The tail of a rover's 3 mm aluminium deck rests on two posts, 44.5 mm either side of the centre line, and must be held down there yet come off from above with a screwdriver. Each post enters a 9 mm square hole in the deck, stops 0.5 mm below its top face and has an M3 thread 5 mm long with a clear hole below it. A bump lifts the deck with about 35 N at each post. A modem rail stands 62 mm from the centre line on one side, and a clip passes 20 mm above the deck. Yearly need: ten.

A screw head alone would fall into the 9 mm square hole, so something wider must bridge it. I join two 24 mm discs by one bar, so that both screws hold a single piece.

The discs are 3 mm high and bear on the deck all round the holes. The bar is 16 mm wide and runs from 3 to 8 mm above the deck, so only the discs touch it. Because the posts stop 0.5 mm low, tightening clamps the deck and not the post.

Each screw head sits in a 6 mm counterbore, 2.5 mm deep, with 5.5 mm of nylon beneath it. An M3 × 12 screw then uses the whole thread. The discs end 5.5 mm from the modem rail.

PA12 powder printing makes the stepped shape in one go, without a tool.

The model, in build123d:

```python
"""Tie bar."""

from math import acos, asin, atan2, cos, hypot, pi, sin, tan
from build123d import *

CLEAR = 3.2
POST_X = 44.5
X, Y, Z = Vector(1, 0, 0), Vector(0, 1, 0), Vector(0, 0, 1)
CUT = Mode.SUBTRACT
UP = (Align.CENTER, Align.CENTER, Align.MIN)


def outline(corners):
    """A face from its corners, each (u, v) or (u, v, radius)."""
    points, runs = [Vector(*c[:2]) for c in corners], []
    for k, (corner, p) in enumerate(zip(corners, points)):
        if len(corner) == 2:
            runs.append([p])
            continue
        a, b, r = (points[k - 1] - p).normalized(), (points[(k + 1) % len(points)] - p).normalized(), corner[2]
        half = acos(a.dot(b)) / 2
        runs.append([p + a * (r / tan(half)), p + (a + b).normalized() * (r / sin(half) - r), p + b * (r / tan(half))])
    return joined(runs)


def band(circles):
    """The face inside a band laid anticlockwise round circles (u, v, radius); a negative radius presses it in."""
    ways = [atan2(b[1] - a[1], b[0] - a[0]) + asin((a[2] - b[2]) / hypot(b[0] - a[0], b[1] - a[1])) for a, b in zip(circles, [*circles[1:], circles[0]])]
    runs = []
    for k, (u, v, r) in enumerate(circles):
        turn = (ways[k] - ways[k - 1]) % (2 * pi) - (2 * pi if r < 0 else 0)
        runs.append([Vector(u + r * sin(t), v - r * cos(t)) for t in (ways[k - 1], ways[k - 1] + turn / 2, ways[k])])
    return joined(runs)


def joined(runs):
    """A face from points and three-point arcs, with straight lines between them."""
    edges = []
    for run, following in zip(runs, [*runs[1:], runs[0]]):
        if len(run) == 3:
            edges.append(Edge.make_three_point_arc(*run))
        if (run[-1] - following[0]).length > 1e-6:
            edges.append(Edge.make_line(run[-1], following[0]))
    return Face(Wire(edges))


def prism(sketch, along, start, end, mode=Mode.ADD, frame=Location()):
    """Extrudes a sketch along X (drawn in y, z), Y (in x, z) or Z (in x, y)."""
    plane = Plane.YZ if along == X else Plane.XZ if along == Y else Plane.XY
    place = frame * Pos(along * start) * plane.location
    face = sketch if isinstance(sketch, Face) else outline(sketch)
    extrude(face.moved(place), end - start, dir=way(frame, along), mode=mode)


def spin(corners, along=Z, mode=Mode.ADD, at=(0, 0, 0)):
    """Revolves a sketch of (radius, height) corners."""
    frame = place(at, along)
    revolve(outline(corners).moved(frame * Plane.XZ.location), Axis(at, along), mode=mode)


def bosses(points, along, d, length, mode=Mode.ADD):
    with Locations(*[place(p, along) for p in points]):
        Cylinder(d / 2, length, align=UP, mode=mode)


def holes(points, along, d, depth):
    bosses(points, along, d, depth, CUT)


def place(at, z=Z, x=None):
    return Location(Plane(at, x_dir=x, z_dir=z))


def spot(frame, point):
    return (frame * Pos(point)).position


def way(frame, direction):
    return spot(frame, direction) - frame.position


with BuildPart() as bar:
    for s in (1, -1):
        spin([(0, 0), (12, 0), (12, 3, 1.4), (0, 3)], at=(s * POST_X, 0, 0))
    prism(band([(-POST_X, 0, 8), (POST_X, 0, 8)]), Z, 3, 8)
    fillet(bar.edges().group_by(Axis.Z)[-1], 1.5)
    holes([(s * POST_X, 0, 0) for s in (1, -1)], Z, CLEAR, 8)
    holes([(s * POST_X, 0, 5.5) for s in (1, -1)], Z, 6, 3)

result = bar.part
```
